The ball intake folds out along a curved slot, with a carriage at each side. On each carriage's 8 mm steel pin runs this small gear, which rolls along the teeth on one wall of the slot.

The slot's teeth are internal: module 3, 20° pressure angle, 210 teeth to the full circle, cut in acetal and 5 mm deep. The pin's axis keeps 300 mm from the centre of that circle. A separate plain roller on the same pin carries the side load. It lets the slot's smooth opposite wall come as near as 19.5 mm to the axis, and the gear must not rub there. The gear turns freely and passes no torque on. The carriage covers 35° in about half a second, dry and in carpet dust. Four a year.

The centre distance settles the tooth count: 210 - 2 x 300/3 = 10. The tips then lie at 18 mm radius, 1.5 mm short of the smooth wall at its nearest.

With no torque to carry, the gear needs low friction rather than strength. Acetal runs dry on a steel pin, so there is no bearing: the bore is 8.2 mm on the 8 mm pin. It is 5 mm thick, as deep as the slot's teeth.

Four a year don't justify a gear cutter. The whole profile is milled from sheet on the router. At the root, the gap between teeth narrows to about 3.5 mm, so a 3 mm cutter gets in. The teeth are 0.4 mm thinner than nominal, which gives room for dust and for a track that is itself routed. About 7 mm of material remains between bore and root.

The part in CadQuery (millimetres):

```python
"""Track pinion."""

import math
import cadquery as cq


def polar(radius, angle):
    """The place at a radius and an angle from the origin."""
    return (radius * math.cos(math.radians(angle)), radius * math.sin(math.radians(angle)))


PIN_HOLE = 8.2
TRACK_MODULE, TRACK_PINION = 3, 10
TRACK_FACE = 5


def gear_outline(module, teeth, backlash=0.15):
    """An involute gear with a tooth on the x axis."""
    pitch = module * teeth / 2
    base, root, tip = pitch * math.cos(math.radians(20)), pitch - 1.25 * module, pitch + module

    def half(r):
        def involute(at):
            pressure = math.acos(min(base / at, 1))
            return math.tan(pressure) - pressure
        return math.degrees((math.pi * module / 2 - backlash) / (2 * pitch) + involute(pitch) - involute(r))

    foot = max(base, root)
    middle = (2 * foot + tip) / 3
    outline = cq.Workplane("XY").moveTo(*polar(root, -half(foot)))
    for k in range(teeth):
        mid = 360 * k / teeth
        if k > 0:
            outline = outline.lineTo(*polar(root, mid - half(foot)))
        outline = (
            outline
            .lineTo(*polar(foot, mid - half(foot)))
            .threePointArc(polar(middle, mid - half(middle)), polar(tip, mid - half(tip)))
            .lineTo(*polar(tip, mid + half(tip)))
            .threePointArc(polar(middle, mid + half(middle)), polar(foot, mid + half(foot)))
            .lineTo(*polar(root, mid + half(foot)))
        )
    return outline.close()


def make_track_pinion():
    return (
        gear_outline(TRACK_MODULE, TRACK_PINION, backlash=0.4)
        .extrude(TRACK_FACE)
        .faces(">Z")
        .workplane(origin=(0, 0, TRACK_FACE))
        .hole(PIN_HOLE)
    )


result = make_track_pinion()
```
